We need something between a quadcopter's 3 mm top plate and its strapped battery, so that the battery neither slips nor rests on screws. It stays on when the plate is removed.

Datum: x from the middle, y aft, on the plate. From y -90 to 70 the plate is at least 35 mm wide, and 46 at y -13.5. An accessory mount lies on it forward of y -87.7. Button heads, 5.7 mm across and 1.65 high, stand at x ±18.8, y -71; ±20.7, -7; ±13, 7 and ±13, 64. Flush heads, 6.8 across, lie at ±12.7, -79.5 and must stay reachable.

Keep the plate's windows open: slots 3.2 wide at x ±6, 24 long about y -62 and 15 long about y 48; a hexagon of 5.4 radius at y -31; darts (±4, -17.5), (±13.5, -15.5), (±9, -9), (±4, -7); a fork (0, 8), (±4.5, 3), (±7.2, 6), (±2.4, 12), (±2.4, 30).

The tail's lip hangs 2 mm above the plate's rear end. 2,000 a year, -20 to 40 °C.

Grip and a flat bed call for a soft sheet. Chloroprene rubber suits outdoor use, and self-adhesive sheet needs no fasteners. A steel-rule die cuts outline and windows in one stroke.

The thickness is 2 mm. That fills the space under the tail's lip and stands 0.35 mm above the 1.65 mm screw heads, so the battery rests on rubber.

The pad runs from y -86 to 70. Its edge draws in to x 15 beside the screws at y -71 and to 17 beside those at y -7, which leaves their heads outside. The heads at x 13 lie within the pad's width, so each gets a bay 6 mm wide, open to the edge.

Round the two flush heads, which lie at the pad's edge, it is cut back in arcs 7 mm across. A key reaches every screw, and the plate lifts off with its pad in place. The plate's windows are repeated.

The model, in FreeCAD:

```python
"""Battery pad."""

import math

import FreeCAD as App
import Part
from FreeCAD import Vector

PAD_T = 2
CORNER = 1.6  # corner radius of the plate's windows
FRONT_POST, MID_POST, TAIL_POST = (12.7, -79.5), (13, 7), (13, 64)
PAD_EDGE = [(8, -86), (15, -77), (15, -67), (17, -65), (17, -20), (21, -13.5), (17, -10.5), (17, -3.5), (17.5, 0), (17.5, 70)]
TOP_SLOTS, TOP_SLOT_W = [(6, -62, 24), (6, 48, 15)], 3.2  # x, y, length
TOP_HEX_Y, TOP_HEX_R = -31, 5.4
TOP_DART = [(4, -17.5), (13.5, -15.5), (9, -9), (4, -7)]
TOP_FORK = [(0, 8), (4.5, 3), (7.2, 6), (2.4, 12), (2.4, 30)]
HEAD_WAY = 6.4


def both(*places):
    """Each place on the left, then on the right."""
    return [(side * p[0], *p[1:]) for p in places for side in (1, -1)]


def whole(half):
    """An outline from its half on the +x side."""
    return [*half, *((-x, y) for x, y in reversed(half) if x)]


def along(motor, sweep, u):
    """The place u from a given point (motor) in the direction sweep, in degrees from +x."""
    return motor[0] + u * math.cos(math.radians(sweep)), motor[1] + u * math.sin(math.radians(sweep))


def shape(points, radius):
    """A polygon as a face; its corners are rounded by radius."""
    pts = [Vector(x, y, 0) for x, y in points]
    corners = []
    for a, b, c in zip(pts[-1:] + pts, pts, pts[1:] + pts[:1]):
        u, v = (a - b).normalize(), (c - b).normalize()
        half = u.getAngle(v) / 2
        reach = radius / math.tan(half)
        middle = (u + v).normalize() * (radius / math.sin(half) - radius)
        corners.append((b + u * reach, b + middle, b + v * reach))
    edges = []
    for (p, q, r), following in zip(corners, corners[1:] + corners[:1]):
        edges.append(Part.Arc(p, q, r).toShape())
        edges.append(Part.LineSegment(r, following[0]).toShape())
    return Part.Face(Part.Wire(edges))


def slot(a, b, width):
    """A slot as a face, with its end arcs centred on a and b."""
    u = (b - a).normalize() * (width / 2)
    n = Vector(-u.y, u.x, 0)
    return Part.Face(Part.Wire([
        Part.LineSegment(a - n, b - n).toShape(),
        Part.Arc(b - n, b + u, b + n).toShape(),
        Part.LineSegment(b + n, a + n).toShape(),
        Part.Arc(a + n, a - u, a - n).toShape(),
    ]))


def top_windows():
    windows = []
    for x, y, length in both(*TOP_SLOTS):
        reach = (length - TOP_SLOT_W) / 2
        windows.append(slot(Vector(x, y - reach, 0), Vector(x, y + reach, 0), TOP_SLOT_W))
    windows.append(shape([along((0, TOP_HEX_Y), 30 + 60 * k, TOP_HEX_R) for k in range(6)], CORNER))
    for side in (1, -1):
        windows.append(shape([(side * x, y) for x, y in TOP_DART], CORNER))
    windows.append(shape(whole(TOP_FORK), CORNER))
    return windows


COUNTERSINK = 6.8  # ISO 10642 M3

up = Vector(0, 0, PAD_T)
pad = shape(whole(PAD_EDGE), 1).extrude(up)
cuts = [window.extrude(up) for window in top_windows()]
for x, y in both(MID_POST, TAIL_POST):  # bays round the screw heads, open to the edge
    cuts.append(slot(Vector(x, y, 0), Vector(x * 2, y, 0), HEAD_WAY - 0.4).extrude(up))
for x, y in both(FRONT_POST):  # the top plate comes off with its pad on
    cuts.append(Part.makeCylinder(COUNTERSINK / 2 + 0.1, PAD_T, Vector(x, y, 0)))

result = pad.cut(cuts)
Part.show(result)
```
